- Connects two cells in series at the back of a battery, and must open the circuit if a tool shorts the battery's bare front: about 70 A, to be cut in roughly 0.1 s.
- In normal use it passes 2 A without getting warm.
- Datum: the first cell's axis. The second is 19.1 mm to the side, on the same level; both cells are 18.6 mm across.
- The first cell turns its plus end to this part, an 8 mm cap, and the second its minus end. The first cell's can is minus right round the cap: a glued insulating ring, 17 mm across with a 10 mm bore and 0.2 mm thick, keeps this part off the can's shoulder, and the cell's sleeve covers the rim outside it. Without them this part would short the first cell, with no fuse between.
- It also taps the joint for a circuit board, whose top is 11.8 mm above the axes and whose edge is 0.5 mm inside the cell ends.
- A power plug and its opening take the space above the cells up to 14.4 mm from the datum, on the second cell's side.
- Behind the cell ends there is 1.2 mm for this part and an insulating card of 0.5 mm.
- 50 a year. The cells mustn't be heated with a soldering iron.

A separate fuse won't fit in this depth, so the strip itself is the fuse. It is laser-cut from 0.2 mm nickel silver, whose high resistance helps: a link 0.8 mm wide and 6.6 mm long has about 12 milliohm. At 70 A that makes 59 W in some 9 mg of metal, enough to melt it in about 0.1 s. At 2 A it makes only 0.05 W.

The link must hang free, or the cells would cool it. Level with the axes the cans are only 0.5 mm apart, so two arms carry it 7 mm lower, where its middle is 2.3 mm clear of both rims. Rounded inner corners lead into the arms.

The 12.5 mm discs are spot-welded, which spares the cells an iron's heat. The tab, 3 mm wide, rises at 17.5 mm, beside the plug's opening, and folds over the board's edge to be soldered. The melting time is still to be tested.

The part in OpenSCAD (millimetres):

```openscad
// Fuse strip.

$fn = 96;

EDGE = 0.5;  // radius of the inner corners between link and arms
END_H = 7;
BOTTOM_Z = 6.5;
FOOT_POST = 18;
TRAY_T = 3;
TRAY_1_Z = BOTTOM_Z + END_H + FOOT_POST;
CELL_D = 18.6;
CARD_T = 0.5;  // insulating fibre card
CELL_PITCH = CELL_D + CARD_T;
PAD_T = 2;
PAD_GIVE = 0.5;
CELL_Z = TRAY_1_Z + TRAY_T + PAD_T - PAD_GIVE + CELL_D / 2;
STRIP_T = 0.2;
STRIP_R = 0.5;
STRIP_DISC = 12.5;
TAB_W = 3;
TAB_L = 6;
// the rear strip's link, in the air under the cells' axes: a short across the bare strips in front (70 A) melts it in 0.1 s
FUSE_W = 0.8;
FUSE_L = CELL_PITCH - STRIP_DISC;
FUSE_DROP = 7;
FUSE_TAB_X = 17.5;  // that strip's tab rises beside the power socket
GUARD_T = 1;
GUARD_Z = CELL_Z + CELL_D / 2 + PAD_T - PAD_GIVE;
GUARD_TOP = GUARD_Z + GUARD_T;
TAB_RISE = GUARD_TOP - CELL_Z;  // the tabs lie on the board, and are soldered once the strips are welded

start = TAB_RISE - STRIP_R;

// Rounded rectangle, centred in x, standing on y = 0.
module rounded_from_below(w, h, r) {
    translate([-w / 2 + r, r])
        offset(r = r)
            square([w - 2 * r, h - 2 * r]);
}

// Two discs, whose arms the fusible link joins; x = 0 is the tab's axis.
module fuse_outline() {
    translate([CELL_PITCH / 2 - FUSE_TAB_X, 0]) {
        difference() {
            translate([0, -FUSE_DROP - FUSE_W / 2])
                rounded_from_below(CELL_PITCH, FUSE_DROP + FUSE_W / 2, FUSE_W);
            translate([0, FUSE_W / 2 - FUSE_DROP])
                rounded_from_below(FUSE_L, STRIP_DISC, EDGE);
        }
        for (side = [-1, 1])
            translate([side * CELL_PITCH / 2, 0])
                circle(d = STRIP_DISC);
    }
}

// Side view of the tab: flat from the disc, bent up, then upright.
module tab_profile() {
    square([start, STRIP_T]);
    translate([start, STRIP_T + STRIP_R])
        intersection() {
            difference() {
                circle(STRIP_R + STRIP_T);
                circle(STRIP_R);
            }
            translate([0, -TAB_W])
                square(TAB_W);
        }
    translate([TAB_RISE, STRIP_T + STRIP_R])
        square([STRIP_T, TAB_L - STRIP_T - STRIP_R]);
}

union() {
    linear_extrude(STRIP_T)
        fuse_outline();
    rotate([90, 0, 90])
        linear_extrude(TAB_W, center = true)
            tab_profile();
}
```
